A seeder swings out a small wheel that scratches the next pass into the mud. Design the arm between its motor and the wheel. One design should serve both sides; 2,000 a year.

Datum: the motor shaft's axis, which points to the rear and 33° up. The shaft is 26 mm thick with a 10 mm cross hole, in which a screw clamps the arm. The wheel's centre is 913 mm out along that hole's line and 170 mm to one side. The wheel turns about a line parallel to the hole. It is 303 mm across and 48 mm wide. Its hub has a 10.3 mm bore, is 28 mm long, and is kept by a 3 mm push-on ring at each end. A 3 mm plate will be welded flat across the arm's first turn to stiffen it.

The motor swings the arm through 96.5° with 20 N m, and can reach 35 N m if the wheel sticks. It is wet and muddy all season.

The shaft's hole and the wheel's bore both want a 10 mm round, so one bent rod can be arm and axle together. I use solid S355 with two right-angle bends in one plane. Turned over, the same piece fits the other side.

The rod starts 16 mm behind the motor's axis, so it passes right through the 26 mm shaft. It runs out 868 mm, turns 170 mm aside, then 75 mm out again as the axle. Bends have a 16 mm radius. That leaves 59 mm of straight axle, enough for the 28 mm hub and its two rings.

At the motor, 20 N m bends it with 20,000 / 98 mm³ = 204 MPa. At 35 N m it is 357 MPa, which is the yield point. So a stuck wheel can bend the arm, and the motor's current limit should stay below that. The limit doesn't help if the wheel catches while the machine drives on, because most of that pull lies along the motor's shaft. With the arm out sideways, 35 N m / 0.913 m = 38 N at the wheel is enough to bend it for good. Measure the wheel's drag in mud before the first batch. If it comes near 38 N, the rod, the motor shaft's hole, the wheel's bore and the rings must go up to 12 mm, which bears 66 N. A wheel caught fast bends that too, because the machine pulls far harder, so the arm must be sold as a spare part.

The plate is welded on after bending, and the whole is then zinc plated.

The part in CadQuery (millimetres):

```python
"""Marker arm."""

import cadquery as cq

MARKER_WHEEL_U = 913
MARKER_ARM = ([(-16, 0), (MARKER_WHEEL_U - 45, 0), (MARKER_WHEEL_U - 45, 170), (MARKER_WHEEL_U + 30, 170)], 10, 16)

points, d, radius = MARKER_ARM
start, low, high, end = points

path = (
    cq.Workplane("XY")
    .moveTo(*start)
    .lineTo(low[0] - radius, low[1])
    .tangentArcPoint((low[0], low[1] + radius), relative=False)
    .lineTo(high[0], high[1] - radius)
    .tangentArcPoint((high[0] + radius, high[1]), relative=False)
    .lineTo(*end)
)

result = cq.Workplane("YZ", origin=(start[0], start[1], 0)).circle(d / 2).sweep(path)
```
